Job: carry a drone's propeller and rotor bell on two bearings, and hand the propeller's lift to the lower one. Heights are from the motor's foot, up the axis.

The stack on the shaft, from below:

- lower 6901 bearing, 12 mm bore, 5 to 11 mm
- loose spacer, 11 to 23 mm
- upper 6901 bearing, 23 to 29 mm
- loose spacer, 29 to 32.5 mm
- aluminium bell with a 12 mm bore, 32.5 to 40 mm, to be gripped without play

The propeller hub stands on the bell at 40 mm and has a 16 mm bore to be centred. From below, an M5 x 10 screw with a 1.5 mm washer has to clamp the whole stack.

Lift is up to 150 N, at up to 4,400 rpm. The torque goes from bell to hub, past the shaft. Moist air reaches it. Quantity: 1,200 a year.

Lift tries to pull the bell up off the shaft, so I don't leave it to a press fit. A head, 15.96 mm across and 2 mm high, sits on top of the bell and stops it. The same head centres the hub.

From there the lift runs down the shaft to the M5 screw and its washer, which bears on the lower bearing's inner ring. At 150 N the screw's core sees only about 11 MPa.

The shaft is 12 mm through both bearings and grows to 12.03 mm above them, so it slides through the bearings and presses only into the bell. Its lower end stops at 5.5 mm, half a millimetre inside the bearing, so that the washer clamps the stack and not the shaft's end. The M5 thread is 11 mm deep in a blind hole.

All diameters are turned on one axis, from 420 stainless: it resists rust and is hard enough for bearing seats.

The part in OpenSCAD (millimetres):

```openscad
// Motor shaft.

$fn = 96;
eps = 0.01;

PITCH = 0.8;  // M5

TOWER_H = 29;
BEARING_BORE = 12;
BEARING_Z = [5, 23];
BELL_TOP = 40;
SPIGOT_D = 16;
SPIGOT_H = 2;
SHAFT_PRESS = 0.03;
SHAFT_END = BEARING_Z[0] + 0.5;  // short of the bearing's face, so that the end washer clamps the inner rings
SHAFT_OUTSIDE = [
    [BEARING_BORE / 2 - 0.4, SHAFT_END],
    [BEARING_BORE / 2, SHAFT_END + 0.4],
    [BEARING_BORE / 2, TOWER_H + 1],
    [(BEARING_BORE + SHAFT_PRESS) / 2, TOWER_H + 1.5],
    [(BEARING_BORE + SHAFT_PRESS) / 2, BELL_TOP],
    [SPIGOT_D / 2 - 0.02, BELL_TOP],
    [SPIGOT_D / 2 - 0.02, BELL_TOP + SPIGOT_H]
];
SHAFT_HOLE_D = 5;
SHAFT_HOLE_DEPTH = 14;
SHAFT_HOLE_TAP = 11;  // depth of its thread

// A blind tapped hole, upwards from the origin.
module drill(d, depth, tap) {
    r = d / 2;
    core = (d - PITCH) / 2;
    rotate_extrude()
        polygon([
            [0, -eps], [r, -eps],
            [r, tap], [core, tap],
            [core, depth], [0, depth + 0.6 * core]
        ]);
}

difference() {
    rotate_extrude()
        polygon(concat([[0, SHAFT_END]], SHAFT_OUTSIDE, [[0, BELL_TOP + SPIGOT_H]]));
    translate([0, 0, SHAFT_END])
        drill(SHAFT_HOLE_D, SHAFT_HOLE_DEPTH, SHAFT_HOLE_TAP);
}
```
